We need a removable back for a battery selector switch, 100,000 a year. It keeps tools and fingers off three live M8 studs, and the fitter takes it off to bolt on cables. The switch is then screwed to a flat wall, so nothing may stand behind the housing's back face, which is the datum.

The housing has a recess 2 mm deep and 66.6 mm square, with 5.8 mm corners and sides leaning in 2.2°. Four hollow legs end at its floor, on a 55 mm square; their bores are 8.2 mm and M5 wall screws run through them. In the centre, a post of the terminal plate ends 10 mm in, with a 2.4 mm pilot hole for a 2.9 x 13 mm screw whose head is 5.5 mm across and 2.4 mm high. The studs end 2.5 mm from the datum. Expect spray and air up to 50 °C.

Only 2.5 mm lies between the wall and the stud ends, so the cover is a 2 mm plate that fills the recess and leaves 0.5 mm to the studs. Flame-retardant PA6-GF30 suits live parts in warm, damp air, and the flat shape moulds in a plain two-part tool.

The plate is 65.2 mm square, which leaves a 0.7 mm gap all round. Its edge need not locate anything: four rings, 7.8 mm across and 3 mm high, enter the legs' bores and do that. Their chamfered ends find the bores, and their holes of about 5.8 mm let the M5 screws through.

One central screw holds the cover. Its head must not touch the wall, so it sits in a well 7.5 mm wide and 8 mm deep. The well's 2 mm floor seats on the post, so tightening the screw does not bow the plate.

The model, in OpenSCAD:

```openscad
// Back cover.

$fn = 96;

DRAFT = 0.6;
PLAY = 0.15;
ROOT_R = 0.5;
BODY = 69;
CORNER_R = 7;
SIDE_DRAFT = 2.2;
FIX_PITCH = 55;
FIX_D = 5.5;
LIP = 1.2;
COVER_T = 2;
COVER_GAP = 0.7;
SPIGOT_D = 7.8;
SPIGOT_H = 3;
PLATE_Z = 27;
SCREW_HOLE = 3.2;
WELL_D = 7.5;
PLATE_T = 3;
RIB_H = 14;
STUD_Z = PLATE_Z - PLATE_T;
RIB_Z = STUD_Z - RIB_H;
EPS = 0.01;

function lean(height, angle = DRAFT) = abs(height) * tan(angle);

// A round core pin, d across at z0, that narrows toward z1.
// It starts EPS behind z0, on the same slope.
module post(d, z0, z1, draft = DRAFT) {
    start = z0 - sign(z1 - z0) * EPS;
    rotate_extrude()
        polygon([
            [0, start],
            [d / 2 + lean(EPS, draft), start],
            [d / 2 - lean(z1 - z0, draft), z1],
            [0, z1]
        ]);
}

// The part, repeated at the four fixings.
module at_fixings() {
    for (x = [-1, 1], y = [-1, 1])
        translate([x * FIX_PITCH / 2, y * FIX_PITCH / 2, 0])
            children();
}

// The housing's outline, inset by so much, from the back face up.
module drafted_square(inset, top) {
    side = BODY - 2 * inset;
    r = CORNER_R - inset;
    hull()
        for (x = [-1, 1], y = [-1, 1])
            translate([x * (side / 2 - r), y * (side / 2 - r), 0])
                cylinder(h = top, r1 = r, r2 = r - lean(top, SIDE_DRAFT));
}

// A locating ring's outside, chamfered at the top and sunk into the cover.
module spigot() {
    r = SPIGOT_D / 2;
    top = COVER_T + SPIGOT_H;
    chamfer = 2 * PLAY;
    rotate_extrude()
        polygon([
            [0, COVER_T - EPS],
            [r + lean(EPS), COVER_T - EPS],
            [r - lean(SPIGOT_H - chamfer), top - chamfer],
            [r - lean(SPIGOT_H) - chamfer, top],
            [0, top]
        ]);
}

// The well's outside, with a fillet at its root.
module well() {
    r = WELL_D / 2 + COVER_T;
    root_x = r - lean(ROOT_R) + ROOT_R / cos(DRAFT);
    steps = 16;
    rotate_extrude()
        polygon(concat(
            [[0, COVER_T / 2], [root_x, COVER_T / 2]],
            [for (i = [0 : steps])
                let (a = 270 - i * (90 - DRAFT) / steps)
                [root_x + ROOT_R * cos(a), COVER_T + ROOT_R + ROOT_R * sin(a)]],
            [[r - lean(RIB_Z - COVER_T), RIB_Z], [0, RIB_Z]]
        ));
}

module cover() {
    difference() {
        union() {
            drafted_square(LIP + COVER_GAP, COVER_T);
            at_fixings() spigot();  // rings that locate in the legs
            well();  // well for its screw, which seats on the terminal plate's post
        }
        at_fixings() post(FIX_D + 2 * PLAY, COVER_T + SPIGOT_H, -EPS);
        post(WELL_D, 0, RIB_Z - COVER_T);
        cylinder(h = RIB_Z + EPS, d = SCREW_HOLE);
    }
}

cover();
```
